- Keeps dust and fingers off the polished tip of a fibre-optic ferrule until the plug is used.
- Ferrule: ceramic, 2.499 mm across. Its tip stands 2.1 mm ahead of the plug's nose (the datum) and narrows to 1.9 mm over the last 0.6 mm. Nothing may touch the end face.
- Round the ferrule the plug has a recess, 4.8 mm across at its floor, 4.4 mm behind the nose.
- The ferrule gives way under 8 N, so trapped air must not build up as the cap goes on.
- Pulled off and put back with two fingers, many times.
- It may stand up to 12 mm ahead of the nose.
- 400,000 a year.

A plain tight bore would need a close tolerance and would pump air against the tip. Instead the bore is 2.6 mm, loose on the ferrule, and three ribs inside it close to 2.4 mm. They end 1.8 mm behind the tip, and are crushed a little where the ferrule has its full size, which holds the cap. Air escapes between them.

Polypropylene is soft on the ceramic and cheap to mould. The ribs run right down to the closed end, so nothing is undercut and the cap pulls straight off its pin.

The mouth comes to rest on the recess floor. The closed end then stays 3.0 mm ahead of the polished face. The body is 4.1 mm across, with 0.5° of draft, and clears the recess. Its wall is about 0.7 mm. A head 6.0 mm across and 2.2 mm long, with a rounded edge, gives the fingers something to pull on.

CAD program (FreeCAD, mm):

```python
"""SC dust cap."""

import math
import FreeCAD as App
import Part
from FreeCAD import Vector

DRAFT = 0.5
SLOPE = math.tan(math.radians(DRAFT))
FERRULE_MATED = 0.5
EDGE = 0.15
SEAT_PLAY = 0.1
CAP_RIBS, CAP_RIB_R, CAP_RIB_GRIP, CAP_RIB_LAP = 3, 0.25, 0.1, 1.8  # crush ribs that hold a dust cap
SC_FERRULE_D = 2.499
SC_CATCH, SC_REACH = 5.4, 7.0  # reference plane, and the mated tip before it
SC_TIP = SC_CATCH - SC_REACH - FERRULE_MATED
SC_RECESS_L = 4.4
SC_CAP = dict(front=-6.3, head_d=6.0, head_l=2.2, edge=0.8, body_d=4.1,  # a wall that fills
              end=SC_RECESS_L, floor=1.2, tip=SC_TIP, ferrule_d=SC_FERRULE_D)


def half_section(*corners):
    """Half the section of a round piece."""
    points = [Vector(x, d / 2, 0) for x, d in corners]
    return Part.Face(Part.makePolygon(points + points[:1]))


def dust_cap(front, head_d, head_l, edge, body_d, end, floor, tip, ferrule_d):
    """A flanged cap. Its ribs grip the ferrule, and the air gets out between them."""
    neck, bore = front + head_l, round(ferrule_d + SEAT_PLAY, 2)
    mouth_d = body_d - 2 * SLOPE * (end - neck)
    axis = Vector(1, 0, 0)

    rib_r = (ferrule_d - CAP_RIB_GRIP) / 2 + CAP_RIB_R
    rib_end = tip + CAP_RIB_LAP
    ribs = []
    for i in range(CAP_RIBS):
        angle = 2 * math.pi * i / CAP_RIBS
        y, z = rib_r * math.cos(angle), rib_r * math.sin(angle)
        rib = Part.makeCylinder(CAP_RIB_R, rib_end - EDGE - front - floor, Vector(front + floor, y, z), axis)
        point = Part.makeCone(CAP_RIB_R, CAP_RIB_R - EDGE, EDGE, Vector(rib_end - EDGE, y, z), axis)
        ribs.append(rib.fuse(point))

    cap = half_section(
        (front, 0), (front, head_d), (neck, head_d), (neck, body_d), (end, mouth_d),
        (end, bore + 2 * EDGE), (end - 2 * EDGE, bore), (front + floor, bore), (front + floor, 0),
    ).revolve(Vector(0, 0, 0), axis, 360)
    front_face = min(cap.Faces, key=lambda f: f.CenterOfMass.x)
    cap = cap.makeFillet(edge, front_face.Edges)
    return cap.multiFuse(ribs).removeSplitter()


result = dust_cap(**SC_CAP)
Part.show(result)
```
